In the ankle drives of a walking robot, a ball nut travels along its screw with two guide rods beside it. This bracket ties the rods to the nut's holder so that all three move together.

- Holder: a round hub of 20 mm diameter and 9 mm length under a 30 mm flange. The push tube starts at the hub's lower end, so the bracket must not be longer than the hub.
- Guide rods: carbon, 8 mm outside, parallel to the hub, 20 mm to either side of its axis. They end at the bracket; above it they run in the slots of a guide plate on the motor's housing, 50 to 124 mm away as the nut travels.
- Load: at most the screw's torque of 0.64 N m. The rod's thrust doesn't pass through here.
- Students should be able to inspect the joints without taking the drive apart.
- 4 a year.

The force is small: 0.64 N m shared by two rods 40 mm apart is 16 N on each. But it acts at the guide plate, up to 124 mm away, so it bends each glued joint with 2 N m. On 8 mm of length and 8 mm of diameter that presses with up to 6 x 2000 / (8 x 8²) = 23 MPa at the ends of the hole. Acrylic breaks at about 70 MPa, so with sound glue metal isn't needed, and a flat plate with three holes does the job. A rod that has come loose can split the plate at its hole, so the robot mustn't walk on with a failed bond.

I cut it by laser from 8 mm clear acrylic. The thickness gives the rods 8 mm of glued length and still fits on the 9 mm hub. Clear sheet also lets anyone see whether the epoxy has filled the gaps and whether a bond has let go.

The holes are 20.3 and 8.3 mm, which leaves 0.15 mm all round for glue. The outline narrows from 30 mm at the hub to ears about 10 mm high at the ends, 54 mm apart, with rounded corners. Outside each rod 2.85 mm of material remains.

Acrylic is brittle and a hard knock may crack it. A new one is cheap to cut, but the glued rods and the holder have to be freed first.

The part in CadQuery (millimetres):

```python
"""Twin nut bracket."""

import cadquery as cq

GLUE = 0.2  # on diameter
GUIDE_R = 20
GUIDE_D = 8
HOLDER_OUTSIDE = [(30, 3), (20, 9), (15 - GLUE, 12)]
BRACKET_T = 8


def guide_outline(hub, ear):
    right = [(hub * 0.55, hub), (GUIDE_R + ear, ear * 0.7), (GUIDE_R + ear, -ear * 0.7), (hub * 0.55, -hub)]
    left = [(-x, y) for x, y in right[::-1]]
    return right + left


bracket = (
    cq.Workplane("XY")
    .polyline(guide_outline(15, 7))
    .close()
    .extrude(BRACKET_T)
    .edges("|Z")
    .fillet(3)
    .faces(">Z")
    .workplane(origin=(0, 0, 0))
    .hole(HOLDER_OUTSIDE[1][0] + 0.3)
    .faces(">Z")
    .workplane(origin=(0, 0, 0))
    .pushPoints([(GUIDE_R, 0), (-GUIDE_R, 0)])
    .hole(GUIDE_D + 0.3)
)

result = bracket
```
